The upper arm of a kid-size robot turns on a fork at the shoulder: a servo horn drives the front, a bearing supports the rear. You design the rear side of the fork.

Datum is the roll axis. The bearing is 8 mm across and 3 mm wide, with a 9.2 x 0.6 mm flange that lies on your outer face, 19.75 mm behind the fork's middle. The arm hangs on a cross bar whose end face is 17.75 mm behind the middle. That end is 13.5 mm wide and 5 mm high, centred 18.5 mm below the axis, with M2 threads 3.5 mm to each side.

A cloth sleeve, 26.5 mm wide inside, is drawn tight over the lower part, so keep the outside smooth. When the shoulder's other servo stalls at 0.64 N m, the fork passes it on as about 17 N up or down at the bearing. Two a year, for indoor play.

Bar and bearing flange leave 2 mm between them, so this is a 2 mm plate. The load is small: 17 N on a seat 8 mm wide and 2 mm deep is about 1 MPa. Phenolic laminate bears that easily, is lighter than aluminium and is quickly routed from sheet.

The plate is 24 mm wide, inside the 26.5 mm sleeve, and runs down to 23 mm below the axis, 2 mm past the bar's end. Its shoulders stop 5 mm above the axis. That alone would leave only 1 mm of laminate over the bearing, so a tab 12 mm wide rises to 14 mm and closes the seat properly.

The seat is reamed to 8.05 mm in a jig. The 0.05 mm is for retaining compound, since a press fit could split the laminate. Two M2 screws go into the bar. Their heads are countersunk, 1.15 mm deep in the 2 mm plate, so the cloth lies flat over them.

CAD program (FreeCAD, mm):

```python
"""Arm bearing cheek. The roll axis is x = y = 0, and y runs up. z = 0 is the face on the bar, 17.75 mm behind the fork's middle; z runs to the rear."""

import FreeCAD as App
import Part
from FreeCAD import Vector

CLEAR = {1.6: 1.8, 2: 2.2, 2.2: 2.4, 2.5: 2.7, 3: 3.2, 8: 8.4}
SUNK_HEAD = {2: 4.5, 2.5: 5.6}  # ISO 10642


class ArmServo:
    race = 8  # bearing MF83ZZ
    cheek = 2


GLUE_GAP = 0.05  # on a bearing seat's diameter, for retaining compound


def seat_d(servo):
    """The rear bearing's seat."""
    return servo.race + GLUE_GAP


LEAD_IN = 0.3
CRADLE_R = 2
ARM_T = ArmServo.cheek
ARM_W, ARM_TAB_W, ARM_TAB_TOP, ARM_TOP, ARM_CHEEK_END = 24, 12, 14, 5, -23
ARM_BLOCK_Z = -18.5
ARM_BLOCK_X = 3.5


def patch(u0, u1, v0, v1, r):
    """A rectangular plate by its edges, with rounded corners."""
    box = Part.makeBox(u1 - u0, v1 - v0, ARM_T, Vector(u0, v0, 0))
    corners = [e for e in box.Edges if e.BoundBox.ZLength > ARM_T / 2]
    return box.makeFillet(r, corners)


def sunk_hole(x, y, r, head_r):
    """Through the cheek, with a 90 degree countersink from its outside."""
    sink = head_r - r
    hole = Part.makeCylinder(r, ARM_T - sink, Vector(x, y, 0))
    head = Part.makeCone(r, head_r, sink, Vector(x, y, ARM_T - sink))
    return hole.fuse(head)


def bearing_seat(servo):
    """Through a cheek from its outside, with a lead-in."""
    r = seat_d(servo) / 2
    return sunk_hole(0, 0, r, r + LEAD_IN)


cheek = patch(-ARM_W / 2, ARM_W / 2, ARM_CHEEK_END, ARM_TOP, CRADLE_R)
tab = patch(-ARM_TAB_W / 2, ARM_TAB_W / 2, 0, ARM_TAB_TOP, 1)
part = cheek.fuse(tab).removeSplitter()

part = part.cut(bearing_seat(ArmServo))
for s in (-1, 1):
    part = part.cut(sunk_hole(s * ARM_BLOCK_X, ARM_BLOCK_Z, CLEAR[2] / 2, SUNK_HEAD[2] / 2))

result = part.removeSplitter()
Part.show(result)
```
